- Carries the idler of a 12 m toothed belt drive on an upright truss chord, and lets the belt be tightened.
- Datum: the idler shaft's axis with the belt tight. The beam lies ahead.
- Two tube couplers with flat bases and M10 threads are 112 mm behind the datum, one 81 mm below it and one 74 mm above.
- The bearing housing has a 58 mm barrel and four M6 threads on an 88 mm circle, at 65 degrees above and below the belt's line, ahead and behind.
- A tapped block, 16 mm long and 32 mm high, is welded to the plate's face away from the belt, centred 54 mm ahead. Its M6 screw pushes the barrel back and so tightens the belt.
- A pulley guard, 170 mm high and reaching 97 mm ahead, stands on the plate. Its four M5 screws are 30 mm ahead and behind, 92 mm above and below. The plate closes its open side, with no gap over 10 mm.
- The belt's ends are clamped in steps of one 10 mm tooth.
- Belt pull: up to 870 N toward the beam, 40 mm out from the plate.
- Outdoors; five a year.

The belt can only be shortened by whole teeth, and one tooth is 5 mm of idler travel. The housing therefore sits in a slot with 18 mm of travel: 15 mm toward the beam for threading the belt, and 3 mm in reserve behind the tight position. Four slots of 6.6 mm let its screws move along.

The pull acts 40 mm off the plate and bends it by about 38 N m. The weakest section runs through the slots, where some 134 mm of the 206 mm height remains. At 7.94 mm thick, that gives 27 MPa, about a tenth of what 6061-T6 plate yields at. The shaft doesn't stay quite square: with that section all the 112 mm to the couplers, the plate would bend by 0.6 degrees at full pull. The pulley therefore needs its flanges to keep the belt on.

Laser cutting makes the outline, slots and the two 11 mm coupler holes in one pass. The four guard holes are then drilled and tapped M5, so no loose nuts are needed behind the plate. A nose reaches 97 mm ahead to shut the guard's side. It narrows from 170 to 152 mm, which leaves no more than 9 mm open at the corners.

CAD program (build123d, mm):

```python
"""Idler plate."""

import math
from collections import namedtuple
from build123d import *

HEAVY = 7.94
SIDE = 240  # between chord centres
RISE = SIDE * math.sin(math.radians(60))
SHAFT_Y = -96
SHAFT_Z = 1671
HOUSING_D = 58
HOUSING_PCD, HOUSING_ANGLE = 88, 65
TENSION, TENSION_LEFT = 18, 3  # the idler's stroke, and what remains of it with the belt tight
IDLER_CLAMPS = (1590, 1745)
PLATE_EDGE, IDLER_MARGIN, IDLER_H = -32, 22, 206
PLATE_NOSE = 76  # half height of the nose that closes the pulley guard's side
SHIELD_HALF = 85
SHIELD_FRONT = 97
SHIELD_SCREW = (30, 92)
PITCHES = {3: 0.5, 4: 0.7, 5: 0.8, 6: 1, 8: 1.25, 10: 1.5, 12: 1, 16: 2, 20: 1.5}  # M12 and M20 are fine threads
CLEAR = {3: 3.4, 4: 4.5, 5: 5.5, 6: 6.6, 8: 9, 10: 11}
Z = Vector(0, 0, 1)
Bore = namedtuple("Bore", "at along d depth tapped blind", defaults=(False, False))


def at(origin, z=Z, x=None):
    return Plane(origin, x_dir=x, z_dir=z).location


def polar(r, degrees, about=(0, 0)):
    return about[0] + r * math.cos(math.radians(degrees)), about[1] + r * math.sin(math.radians(degrees))


HOUSING_SCREWS = [polar(HOUSING_PCD / 2, a) for a in (HOUSING_ANGLE, 180 - HOUSING_ANGLE, 180 + HOUSING_ANGLE, -HOUSING_ANGLE)]
SHIELD_SCREWS = [(i * SHIELD_SCREW[0], j * SHIELD_SCREW[1]) for i in (-1, 1) for j in (-1, 1)]
IDLER_BORES = [Bore((x, y, HEAVY), -Z, 5, HEAVY, True) for x, y in SHIELD_SCREWS]


def pilot(bore):
    """Diameter and full-size depth of the drill."""
    pitch = PITCHES[bore.d] if bore.tapped else 0
    return round(bore.d - pitch + 0.01, 1), bore.depth + 2 * pitch * bore.blind


def drilled(bores):
    tools = []
    for bore in bores:
        (d, depth), r = pilot(bore), bore.d / 2
        point = [(d / 2, bore.depth), (d / 2, depth), (0, depth + 0.3 * d)] if bore.blind else [(0, bore.depth)]
        tools.append(at(bore.at, bore.along) * Solid.revolve(half_section([(0, 0), (r, 0), (r, bore.depth), *point]).face(), 360, Axis.Z))
    return tools


def half_section(profile):
    with BuildSketch(Plane.XZ) as section:
        Polygon(*profile, align=None)
    return section.sketch


def plate_nose():
    root = PLATE_EDGE - SHAFT_Y
    with BuildSketch() as nose:
        Polygon((root, -SHIELD_HALF), (SHIELD_FRONT, -PLATE_NOSE), (SHIELD_FRONT, PLATE_NOSE), (root, SHIELD_HALF), align=None)
    return nose.sketch


back = -RISE - IDLER_MARGIN
with BuildPart() as plate:
    with BuildSketch():
        with Locations(((back + PLATE_EDGE) / 2 - SHAFT_Y, 0)):
            RectangleRounded(PLATE_EDGE - back, IDLER_H, 10)
        add(plate_nose())
        with Locations((TENSION / 2 - TENSION_LEFT, 0)):
            SlotCenterToCenter(TENSION, HOUSING_D + 0.6, mode=Mode.SUBTRACT)
            with Locations(*HOUSING_SCREWS):
                SlotCenterToCenter(TENSION, CLEAR[6], mode=Mode.SUBTRACT)
        with Locations(*[(-RISE - SHAFT_Y, z - SHAFT_Z) for z in IDLER_CLAMPS]):
            Circle(CLEAR[10] / 2, mode=Mode.SUBTRACT)
    extrude(amount=HEAVY)
    add(drilled(IDLER_BORES), mode=Mode.SUBTRACT)

result = plate.part
```
